On a press-tending gripper, an air-driven finger pulls this part lengthwise into the open end of a steel tube with a 74 mm bore, to hold the tube's wall against an outside saddle. With the finger home, the saddle begins 2 mm beyond the finger's face and is 24 mm long. The finger offers two M5 screws on the line from the tube's axis toward the saddle, 1 and 25 mm from that axis. The end may start 5 mm out of place and should finish with about 0.3 mm of play; it loads the part with 34 N, but a jammed edge can take the finger's full 415 N. Everything is wet with emulsion, and four are needed a year.

A sawn tube edge rubs on this part at every cycle, so it is 42CrMo4, milled from a block and nickel plated.

Only the side toward the saddle has to fit. It follows the bore at 36.7 mm radius, 0.3 mm less than the tube's 37 mm. The rest is kept narrow, 30 mm wide and 48 mm deep, so it enters the bore freely.

The nose is 24 mm long. Its last 9 mm taper at 30 degrees, which takes 9 × tan 30° = 5.2 mm off each side and catches an end that is 5 mm off. The straight part is 15 mm long, and 13 mm of it lies opposite the saddle, where the wall is held.

Two M5 threads, 9.5 mm deep, start from the foot, so no screw head stands in the tube. Corners are rounded to 6 mm. A 10 mm cross hole runs between the threads.

The model, in OpenSCAD:

```openscad
/*
Leg nose.

The foot lies on z = 0, and z points into the tube. The origin is midway between the two screws, 13 mm from the tube's axis; y points to the saddle.
*/

$fn = 192;
eps = 0.01;

BLANK_D = 80;
BLANK_WALL = 3;
SADDLE_FLOOR = 4;
LEG_BLOCK = [68, 50, 24];
NOSE_PLAY = 0.3;
NOSE = [30, 48, 24];
NOSE_Y = -56;
NOSE_PITCH = 24;
NOSE_CORNER = 6;
NOSE_LEAD = [9, 30];  // the lead-in's length and angle
NOSE_EYE = [10, 8];  // diameter and height
SIDES = [1, -1];

// M5 tapped holes
TAP_D = 5;
PITCH = 0.8;
TAP_DEPTH = 9.5;
CORE_D = 4.2;
CORE_DEPTH = TAP_DEPTH + 3.5 * PITCH;

LEG_END_Y = -LEG_BLOCK[1] / 2 - SADDLE_FLOOR - BLANK_D / 2;  // the axis of the blank's end
NOSE_R = BLANK_D / 2 - BLANK_WALL - NOSE_PLAY;
NOSE_TAPER = NOSE_LEAD[0] * tan(NOSE_LEAD[1]);

// The side toward the saddle follows the tube's bore.
module leg_nose_outline(inset = 0) {
    axis = LEG_END_Y - NOSE_Y;
    offset(r = NOSE_CORNER - inset)
        offset(delta = -NOSE_CORNER)
            intersection() {
                translate([-NOSE[0] / 2, axis + NOSE_R - NOSE[1]])
                    square([NOSE[0], BLANK_D]);
                translate([0, axis])
                    circle(NOSE_R);
            }
}

module nose_body() {
    hull() {
        linear_extrude(NOSE[2] - NOSE_LEAD[0])
            leg_nose_outline();
        translate([0, 0, NOSE[2] - eps])
            linear_extrude(eps)
                leg_nose_outline(NOSE_TAPER);
    }
}

module tapped_hole() {
    translate([0, 0, -eps]) {
        cylinder(d = TAP_D, h = TAP_DEPTH + eps);
        cylinder(d = CORE_D, h = CORE_DEPTH + eps);
    }
}

difference() {
    nose_body();

    for (s = SIDES)
        translate([0, s * NOSE_PITCH / 2, 0])
            tapped_hole();

    translate([0, 0, NOSE_EYE[1]])
        rotate([0, 90, 0])
            cylinder(d = NOSE_EYE[0], h = NOSE[0] + 2 * eps, center = true);
}
```
